A framed cabinet door, 418 mm high and 15 mm thick, hangs on this upright, its right-hand one. From its outer edge, lower end and front face, two cranked hinges 30 mm long are centred at heights 76 and 316; their leaf, 1.5 mm thick, must lie flush in the outer edge and then runs 25 mm across the rear face, where 3 x 12 mm screws sit 13 mm in, 8 mm above and below each centre. On the inner edge it receives the rails' tenons, 9.9 mm long, and the panel's tongue, 9.5 mm long, both 4.8 mm thick and lying between 4 and 9 mm behind the front face. A hand leaning on the open door puts about 118 N sideways on each hinge, the room is steamy, and 20,000 are needed a year.

The edge of MDF splits easily when a door pries at screws in it, so the hinge screws go into the rear face. Their pilots are 2 mm across and 11 mm deep, which leaves 4 mm of board in front.

The stile is 15 mm moisture-resistant MDF, 36 mm wide. One groove, 5 mm wide and 10 mm deep, runs from end to end and takes both the tenons and the panel, so a single router pass does it. The 26 mm of solid board left is just more than the hinge leaf's 25 mm, and the screws stay well clear of the groove.

The recesses in the outer edge are 1.5 mm deep, the leaf's thickness, and 31 mm long for a 30 mm leaf. They are open at both faces, so the cutter runs straight through and leaves no round corners to clean out. The stile is painted after the frame is glued.

The model, in OpenSCAD:

```openscad
/*
Right hinge stile.

The origin lies on the front face, at the middle of the width and height; the outer edge is at +x.
HINGE_Z and MID_Z count from the cabinet's underside, 14 mm below the stile's lower end.
*/

$fn = 96;
EPS = 0.01;

BODY_W = 600;
SIDE_H = 422;
BOARD_T = 12;
SIDE_T = 15;
INNER_X = BODY_W / 2 - SIDE_T;
MID_Z = BOARD_T + SIDE_H / 2;
SMALL_L = 12;
SMALL_PILOT = 2;
PILOT_SPARE = 0.5;  // a pilot hole is so much deeper than its screw
STILE_W = 36;
GAP = 2;
DOOR_T = 15;
DOOR_H = SIDE_H - 2 * GAP;
HINGE_STILE_X = INNER_X - GAP - STILE_W / 2;
GROOVE_W = 5;
GROOVE_DEPTH = 10;
FRONT_LIP = 4;
HINGE_Z = [90, 330];
LEAF_T = 1.5;
PIN_D = 2;
CRANK_HOLE = 14;
LEAF_HOLE_Z = [-8, 8];
RECESS_L = 31;
HINGE_X = INNER_X - GAP / 2;
KNUCKLE_R = PIN_D / 2 + LEAF_T;
RECESS_D = KNUCKLE_R - GAP / 2;
STILE_HOLE_X = HINGE_X - CRANK_HOLE - HINGE_STILE_X;
HINGE_HOLE_Z = [for (z = HINGE_Z, dz = LEAF_HOLE_Z) z - MID_Z + dz];
HINGE_PILOT_DEPTH = SMALL_L - LEAF_T + PILOT_SPARE;

// A stile with its face at y = 0, grooved from end to end on its +x or -x edge.
module stile_blank(way) {
    difference() {
        translate([-STILE_W / 2, 0, -DOOR_H / 2])
            cube([STILE_W, DOOR_T, DOOR_H]);
        translate([way * (STILE_W - GROOVE_DEPTH + EPS) / 2, FRONT_LIP + GROOVE_W / 2, 0])
            cube([GROOVE_DEPTH + EPS, GROOVE_W, DOOR_H + 2 * EPS], center = true);
    }
}

module recesses() {
    for (z = HINGE_Z)
        translate([STILE_W / 2 - RECESS_D, -EPS, z - MID_Z - RECESS_L / 2])
            cube([RECESS_D + EPS, DOOR_T + 2 * EPS, RECESS_L]);
}

difference() {
    stile_blank(-1);
    recesses();
    for (z = HINGE_HOLE_Z)
        translate([STILE_HOLE_X, DOOR_T + EPS, z])
            rotate([90, 0, 0])
                cylinder(d = SMALL_PILOT, h = HINGE_PILOT_DEPTH + EPS);
}
```
